Six times in each sewing table, a steel rod has to be held against a flat surface and still turn.

- Rod: 8 mm, up to 8.2 mm with its paint, its axis about 4.3 mm from the surface.
- In two places the rod also slides 15 mm lengthwise.
- Worst pull away from the surface: 150 N.
- In one place a coil spring round the rod, 11.5 mm outside and of 1 mm wire, presses on the end face with up to 25 N.
- Four of them sit on pads 42 mm long, with screw holes 30 mm apart across the rod. The same part must fit board directly. Both take 4.2 mm pan head tapping screws.
- Indoor use, moved daily.
- 120,000 a year.

One shape can do all six jobs, and 120,000 a year pays for a progressive die. I take 2 mm S235 strip, 14 mm wide, folded into a hat section, then tumbled and zinc plated.

The channel is 8.6 mm wide and deep. That leaves a painted rod about 0.4 mm of play, enough to turn and slide. Its walls lie 4.3 to 6.3 mm from the rod's axis, so the spring's wire, at a radius of 5.25 mm, lands on the middle of the metal.

The feet make it 44 mm long, with 4.5 mm holes at the pads' 30 mm pitch. The holes' edges stay 4.4 mm clear of the bends, so they keep their shape. Under 150 N each screw takes 75 N, and the channel's floor, the most loaded place, bends at 75 x 15 / 9.3 = 121 MPa, about half of yield.

The model, in CadQuery:

```python
"""Saddle."""

import cadquery as cq

SHEET = 2
SHEET_R = 2
FLANGE_R = 3
KNEE = SHEET + SHEET_R
SCREW_HOLE = 4.5
SADDLE_L = 44
SADDLE_W = 14
SADDLE_GAP = 8.6
SADDLE_PITCH = 30


def pair(pitch, y=0):
    return [(-pitch / 2, y), (pitch / 2, y)]


inner, outer, floor = SADDLE_GAP / 2, SADDLE_GAP / 2 + SHEET, SADDLE_GAP + SHEET
saddle = (
    cq.Workplane("XZ")
    .moveTo(0, -floor)
    .lineTo(outer - KNEE, -floor)
    .tangentArcPoint((KNEE, KNEE))
    .lineTo(outer, -SHEET - SHEET_R)
    .tangentArcPoint((SHEET_R, SHEET_R))
    .lineTo(SADDLE_L / 2, -SHEET)
    .lineTo(SADDLE_L / 2, 0)
    .lineTo(inner + KNEE, 0)
    .tangentArcPoint((-KNEE, -KNEE))
    .lineTo(inner, -SADDLE_GAP + SHEET_R)
    .tangentArcPoint((-SHEET_R, -SHEET_R))
    .lineTo(0, -SADDLE_GAP)
    .mirrorY()
    .extrude(SADDLE_W / 2, both=True)
)
saddle = saddle.faces("<X or >X").edges("|Z").fillet(FLANGE_R)
saddle = (
    saddle.copyWorkplane(cq.Workplane("XY"))
    .pushPoints(pair(SADDLE_PITCH))
    .hole(SCREW_HOLE)
)

result = saddle
```
